People should see from the front and from the side which way the robot will move. A blue LED bar shines out of each end through a slot 272 mm long and 10 mm high. Design the diffuser that covers it.

Heights are from the top of the trim band below, on which the diffuser sits. The slot's middle is at 9.5 mm. The body behind is a flat end between two corner posts of 58 mm radius, whose axes are 290 mm apart; the flat sheet lies about 2 mm behind the posts' outermost line. The diffuser may be bonded to the posts. The band's outside has a 62 mm corner radius, and the diffuser should be flush with it.

A door's lower edge passes 20 mm above the band at the front. The glow should fade round the corners rather than end bluntly. The robot is wiped daily. Two per robot, 600 a year.

To show from the side, the strip has to run round the corners, so it is one piece: 290 mm straight, then 42° round each post. I laser-cut it from opal acrylic and bend it hot over a form. The laser leaves clean edges, and 600 a year do not justify a mould.

Four millimetres fills exactly the step between the posts' 58 mm radius and the band's 62 mm, so the outside is flush. Behind the straight part, though, a gap of about 2 mm stays open at the top over 290 mm, and disinfectant and dirt would run through it onto the LED bar. It must be closed with a bead of neutral silicone when the strip is fitted, no more than 4 mm deep, so that it stays clear of the slot. The strip is 19 mm high, which hides the slot with 4.5 mm to spare above and below.

Round each corner the upper edge falls in a curve from 19 to 2 mm, so the strip runs out to a point. The bar's light doesn't follow it: the slot ends 9 mm before each curve, the posts are opaque, and light creeps only a centimetre or two along a 4 mm opal sheet, while the tip is 53 mm from the slot. With the bar alone, the corners stay nearly dark and the signal doesn't show from the side. So the back of each end has a recess 2 mm deep and 6 mm high, 4 mm above the lower edge, from the slot's end to 25° round the post. It takes a piece of blue LED tape 5 mm wide, of the bar's voltage, which is stuck to the post and fed from the bar by two thin wires through the slot; the last 17° fade. Seen square from the side, that is 6 mm of lit strip and 10 mm of fade. I mill the recesses while the sheet is flat, and a rib on the bending form fills each, so that the 2 mm left in front don't sink. The silicone bead is laid at fitting, and the model below doesn't show it. The lower edge stays straight on the band. There are no screw holes; the curved ends are bonded to the posts, with the adhesive unbroken above, below and beyond each recess, so that no disinfectant reaches the tape. Strong alcohol can craze acrylic, so the disinfectant has to be tried on bent samples.

The part in CadQuery (millimetres):

```python
"""Light strip. Opal diffuser across one end, running out to a point in each corner."""

import math
import cadquery as cq

CORNER_Y = 145
LIGHT_H, LIGHT_T, LIGHT_TIP = 19, 4, 42
TAPE_Z, TAPE_H, TAPE_DEPTH = 4, 6, 2  # recess for the LED tape behind each corner
TAPE_RUN, TAPE_ARC = 9, 25  # it runs from the slot's end, 9 before the curve, to 25 degrees round the post
BODY_R = 58
DOOR_R = 70


def on_corner(r, angle):
    """The point at radius r, angle degrees round the corner from the end."""
    a = math.radians(angle)
    return r * math.cos(a), -r * math.sin(a)


def round_corner(stations):
    """A cutter that follows a corner about the z axis, square to the skin: stations are (angle, z from, z to)."""
    sections = []
    for angle, z0, z1 in stations:
        inner, outer = on_corner(BODY_R - 8, angle), on_corner(DOOR_R + 8, angle)
        points = [cq.Vector(*p, z) for p, z in ((inner, z0), (outer, z0), (outer, z1), (inner, z1))]
        sections.append(cq.Wire.makePolygon(points, close=True))
    return cq.Workplane(obj=cq.Solid.makeLoft(sections, True))


def corner_strip(r, t, run, arc, z, h):
    """A strip round one corner, outside radius r, from y = run on the end to arc degrees round the corner."""
    return (
        cq.Workplane("XY", origin=(0, 0, z))
        .moveTo(r, run)
        .lineTo(r, 0)
        .threePointArc(on_corner(r, arc / 2), on_corner(r, arc))
        .lineTo(*on_corner(r - t, arc))
        .threePointArc(on_corner(r - t, arc / 2), (r - t, 0))
        .lineTo(r - t, run)
        .close()
        .extrude(h)
    )


tip = round_corner([(a, LIGHT_H - (LIGHT_H - 2) * (a / LIGHT_TIP) ** 2 + 0.001, 2 * LIGHT_H) for a in range(0, LIGHT_TIP + 1, 6)])
# starts 1 mm behind the strip, to cut cleanly through its back
recess = corner_strip(BODY_R + TAPE_DEPTH, TAPE_DEPTH + 1, TAPE_RUN, TAPE_ARC, TAPE_Z, TAPE_H)
strip = (
    corner_strip(BODY_R + LIGHT_T, LIGHT_T, CORNER_Y, LIGHT_TIP, 0, LIGHT_H)
    .cut(tip)
    .cut(recess)
    .mirror("XZ", (0, CORNER_Y, 0), union=True)
)

result = strip
```
